We need a diffuser that makes the guards of a small quadcopter glow, one for each side of the drone: 400,000 a year. One design should serve both sides.

Coordinates are in mm from the rotor-pattern centre, left side shown. The band fills a slot 3 high between frame and top shell, flush with the shell and 0.2 proud of the frame. The band's outline follows:

- two circles of radius 28 about (40, ±27), joined outboard by a nook of radius 1.2;
- coves of radius 2 into straight edges at y −46.5 and y 43.8, which run in to the fuselage flank at x 13.8 and 14.4.

The frame offers three pegs, 1.48 in diameter, at (13.4, −42.6), (46.6, 0) and (13.1, 41). A screw boss, 2.8 across at its tip below the band and 3.0 at the slot's top, passes through at (16.7, 40.6). A self-adhesive LED strip lies against the inside of each ring over 193°, starting near the nook, and needs a definite starting place. The band must stay put while the top shell is fitted.

Milky polycarbonate spreads the light and stands knocks at the drone's outermost edge. At 400,000 a year it is injection moulded.

The section is a plain upright wall, 1 mm thick and 3 mm high, that follows the outline. With no step between top and bottom, the piece turned over becomes the one for the other side, so one mould serves both. Walls with no draft would drag in the mould, so all but the eyes' holes lean by half a degree: 0.03 mm a face over the 3 mm height. That leaves 0.95 mm at the wall's thinner edge, and is too little to show when the piece is turned over.

Three eyes, 3.4 mm across with 1.6 mm holes, press onto the 1.48 mm pegs. In each hole three upright ribs 0.2 mm wide reach in to a 1.4 mm circle and bite into the peg. The 0.08 mm of grip holds the band while the shell goes on. On a plain 1.4 mm hole it would be a stretch of 5.7%. Even when the frame's softer polypropylene pegs had yielded, over 2% would stay in the eyes, and polycarbonate stands only about 1% for long, so they might craze and split. With ribs the peg dents instead. Polypropylene does so at about 90 N/mm², so on the peg's 2 mm of straight length a rib pushes with at most 0.2 × 2 × 90 = 36 N. Three such pushes pull and bend the eye to about 22 N/mm²; at polycarbonate's stiffness of 2,400 N/mm² that is 0.9%, and it fades as the pegs creep. Short links 1 mm wide join the eyes to the wall, and the rear link is cut back to clear the screw boss by 0.3 mm.

Beside the nook a small block in each ring gives the LED strip its stop, so the lights fall in the same place on every drone. The inner face is otherwise smooth for the adhesive.

The model, in CadQuery:

```python
"""Light band. Milky diffuser for one pair of guards; turned over, it fits the other."""

import math
import cadquery as cq

ROTOR_X, ROTOR_Y = 40, 27
RING_R = 28
RING_SEAM_Z = 22.3
SEAM_Z = 25.3
NOOK_R = 1.2
GUSSET_R = 2
GUSSET_Y = {-1: 46.5, 1: 43.8}
WING_ROOT_X = 10.5
BAND_T = 1
BAND_H = SEAM_Z - RING_SEAM_Z
DRAFT = 0.5
LEAN = BAND_H * math.tan(math.radians(DRAFT))  # the mould's draft over the band's height
LEVELS = [(0, 0), (LEAN, BAND_H)]  # how far the faces are drawn in, and at what height
EYE_D = 3.4
EYE_HOLE_D = 1.6
EYE_RIB_W = 0.2
PEG_D = 1.4  # between the tips of an eye's ribs; the frame's pegs are 0.08 thicker
BAND_PEGS = [(13.4, -42.6), (46.6, 0), (13.1, 41)]
STRIP_R = RING_R - BAND_T
STRIP_BEARING = 34.5
STRIP_ARC = 193
HULL_ROWS = [(-54, 13.3, 10.3, 35.8, 36.3), (-28, 14.4, 11, 37.3, 38.1), (-2, 14.6, 11, 36.9, 38.3), (24, 14.6, 10.9, 34.6, 36.1), (50, 14.2, 9, 30.4, 31)]
BOSS_D = 2.8
WEB_SCREWS = [(16.7, -41), (30.5, 0), (16.7, 40.6)]


def block(x0, x1, y0, y1):
    """An upright block as high as the band, smaller at the top by the draft."""
    return cq.Workplane("XY", origin=((x0 + x1) / 2, (y0 + y1) / 2, 0)).rect(x1 - x0, y1 - y0).extrude(BAND_H, taper=DRAFT)


def station(y):
    """The fuselage's section at y, on a fair curve through its rows."""
    weights = [math.prod((y - b[0]) / (a[0] - b[0]) for b in HULL_ROWS if b is not a) for a in HULL_ROWS]
    return [sum(w * row[k] for w, row in zip(weights, HULL_ROWS)) for k in range(1, 5)]


def wing_outline(inset, z):
    """The left pair of guards in plan: gusset, cove, ring, nook, ring, cove, gusset."""
    nook = cq.Vector(ROTOR_X + math.sqrt((RING_R + NOOK_R) ** 2 - ROTOR_Y ** 2), 0, 0)
    points = []
    for end in (-1, 1):
        hub, y = cq.Vector(ROTOR_X, end * ROTOR_Y, 0), GUSSET_Y[end]
        cove = cq.Vector(ROTOR_X - math.sqrt((RING_R + GUSSET_R) ** 2 - (y + GUSSET_R - ROTOR_Y) ** 2), end * (y + GUSSET_R), 0)
        root, a = cq.Vector(WING_ROOT_X - inset / 4, end * (y - inset), 0), cq.Vector(cove.x, end * (y - inset), 0)
        b, c = (hub + (p - hub).normalized() * (RING_R - inset) for p in (cove, nook))
        points.append((root, a, b, hub + cq.Vector(RING_R - inset, 0, 0), c))
    (root0, a0, b0, side0, c0), (root1, a1, b1, side1, c1) = points
    return (
        cq.Workplane("XY", origin=(0, 0, z))
        .moveTo(root0.x, root0.y)
        .lineTo(a0.x, a0.y)
        .tangentArcPoint(b0, relative=False)
        .threePointArc(side0, c0)
        .threePointArc(nook - cq.Vector(NOOK_R + inset, 0, 0), c1)
        .threePointArc(side1, b1)
        .tangentArcPoint(a1, relative=False)
        .lineTo(root1.x, root1.y)
        .close()
        .val()
    )


front, rear = [station(end * (GUSSET_Y[end] - 1))[0] + 0.1 for end in (-1, 1)]
ends = cq.Solid.makeLoft(
    [cq.Wire.makePolygon([(front + e, -60, z), (front + e, -40, z), (rear + e, 40, z), (rear + e, 60, z), (0, 60, z), (0, -60, z)], close=True) for e, z in LEVELS],
    True,
)

band = cq.Workplane(obj=cq.Solid.makeLoft([wing_outline(e, z) for e, z in LEVELS], True))
band = band.cut(cq.Solid.makeLoft([wing_outline(BAND_T - e, z) for e, z in LEVELS], True))

# Links for the front and rear eyes, trimmed at the fuselage together with the wall
for x, (_, y), end in zip((front, rear), BAND_PEGS[::2], (-1, 1)):
    band = band.union(block(x - 1, x + BAND_T, *sorted((y, end * (GUSSET_Y[end] - BAND_T / 2)))))
band = band.cut(ends)

# A stop for the end of each strip, the middle link, and three eyes for the frame's pegs, their seams turned away from the links
for end in (-1, 1):
    stop = block(STRIP_R - 0.5, STRIP_R + 0.5, -0.5, 0.5)
    stop = stop.rotate((0, 0, 0), (0, 0, 1), end * (STRIP_BEARING - STRIP_ARC / 2 - 1.2))
    band = band.union(stop.translate((ROTOR_X, end * ROTOR_Y, 0)))
x, y = BAND_PEGS[1]
band = band.union(block(x, x + EYE_D - 0.4, y - BAND_T / 2, y + BAND_T / 2))
eye = cq.Solid.makeCone(EYE_D / 2, EYE_D / 2 - LEAN, BAND_H)
for x, y in BAND_PEGS:
    band = band.union(eye.moved(cq.Location((x, y, 0), (0, 0, 180))))
band = band.cut(cq.Solid.makeCone(BOSS_D / 2 + 0.4, BOSS_D / 2 + 0.4 + LEAN, BAND_H, cq.Vector(*WEB_SCREWS[2], 0)))

# The eyes' holes have no draft, so that their ribs grip the pegs alike either way up
ribs = cq.Workplane("XY").polarArray(PEG_D / 2 + 0.1, 0, 360, 3).rect(0.2, EYE_RIB_W).extrude(BAND_H)
eye_hole = cq.Workplane("XY").circle(EYE_HOLE_D / 2).extrude(BAND_H).cut(ribs)
for x, y in BAND_PEGS:
    band = band.cut(eye_hole.translate((x, y, 0)))

result = band
```
